Every feeder of a 15 kV switchgear lineup needs a conductor from the rearmost bus bar forward and down to its fuse, 200 a year in all. It is bolted up against the underside of the bus, which is 50.8 mm wide, by two M10 bolts 36 mm apart on a 45° diagonal; in the same upright plane, the fuse's insulator offers a vertical face 665 mm in front of the bus's centre line, with two M10 bolts one above the other, 36 mm apart and centred 620 mm below the bus's underside. The other two phases' bus bars cross at bus height, 305 and 610 mm in front, and need 150 mm of air; the feeder draws 70 A, but ahead of the fuse a fault brings 25 kA for 2 s and a sideways push of up to 3.4 N per mm from the phase 230 mm beside it.

The fault sizes this bar, not the load. At 70 A a thin strip would do, but no fuse protects what lies ahead of the fuse. Copper of 50.8 × 6.35 mm carries 25 000 / 323 = 77 A/mm² in a fault, and warms by about 70 K in 2 s.

Straight forward, the bar would run into the other phases. So it first drops, then runs forward with its top 287 mm below the bus, and drops again to the fuse. That takes three square bends.

All three are flatwise, on an inside radius of 8 mm, so the copper isn't strained on edge. The bar's width then points at the next phase, and the sideways push meets its stiff direction. The first bend starts 22 mm clear of the bus's edge, so that the joint lies flat.

Bar stock is cut, pierced with 11 mm holes, bent and tinned; the tin keeps the joints from oxidising in damp air.

The model, in CadQuery:

```python
"""Dropper C, from the rearmost bus bar to its fuse.

x = 0 is the bar's middle, y runs rearward from the lineup's front, z up from the ground.
The bus's centre line lies at y = 1295, its underside at z = 2087.3.
"""

import math
import cadquery as cq

BAR_W, BAR_T, BAR_EDGE, BAR_BEND = 50.8, 6.35, 1.5, 8  # copper bar for 600 A, the radius of its edges and of its bends
POLE_PITCH = 305
POLE_Y = [990 + POLE_PITCH * k for k in (-1, 0, 1)]
POST_H = 160
CAP_PITCH = 36
CAP_DIAGONAL = CAP_PITCH / 2 * math.sin(math.radians(45))
BUS_CHANNEL_Z = 2260
BUS_TOP = BUS_CHANNEL_Z - POST_H
BUS_Z = BUS_TOP - BAR_T
RAIL_Y = 790  # face of the channels that carry the fuse posts
PAD_Y = RAIL_Y - POST_H - BAR_T
FUSE_BODY = 442
FUSE_CAP = 33
CLIP_OFF = 28
FUSE_Z = (1020, 1020 + FUSE_BODY + FUSE_CAP)  # middles of the caps
RAIL_Z = (FUSE_Z[0] + CLIP_OFF, FUSE_Z[1] - CLIP_OFF)
DROP_Z, DROP_BACK = 1800, POLE_Y[0] - RAIL_Y + POST_H
CAST_HALF = 32


def bent_bar(points):
    """Round-edged copper bar, bent flatwise along a centre line."""
    line = cq.Wire.makePolygon([cq.Vector(0, y, z) for y, z in points])
    path = cq.Workplane(obj=line.fillet(BAR_BEND + BAR_T / 2))
    section = cq.Sketch().rect(BAR_W, BAR_T).vertices().fillet(BAR_EDGE)
    return cq.Workplane("XZ", origin=(0, *points[0])).placeSketch(section).sweep(path)


def tap_holes(x, y):
    """Two bolts on the diagonal of a crossing of bars."""
    return [(x + s * CAP_DIAGONAL, y + s * CAP_DIAGONAL) for s in (-1, 1)]


def dropper_line(phase):
    """From under a lap of the bus to the upper clip; the rear phases duck under the bars in front of them."""
    y, top, fore = POLE_Y[phase], BUS_Z - 1.5 * BAR_T, PAD_Y + BAR_T / 2
    knee, low = y - DROP_BACK - BAR_T / 2, DROP_Z - BAR_T / 2
    step = [(knee, top), (knee, low), (fore, low)] if phase else [(fore, top)]
    return [(y + BAR_W / 2, top), *step, (fore, RAIL_Z[1] - CAST_HALF)]


phase = 2

bus_holes = (
    cq.Workplane("XY", origin=(0, 0, BUS_Z - BAR_T))
    .pushPoints(tap_holes(0, POLE_Y[phase]))
    .circle(11 / 2)
    .extrude(-BAR_T)
)
clip_holes = (
    cq.Workplane("XZ", origin=(0, PAD_Y, RAIL_Z[1]))
    .pushPoints([(0, s * CAP_PITCH / 2) for s in (-1, 1)])
    .circle(11 / 2)
    .extrude(-BAR_T)
)

result = bent_bar(dropper_line(phase)).cut(bus_holes).cut(clip_holes)
```
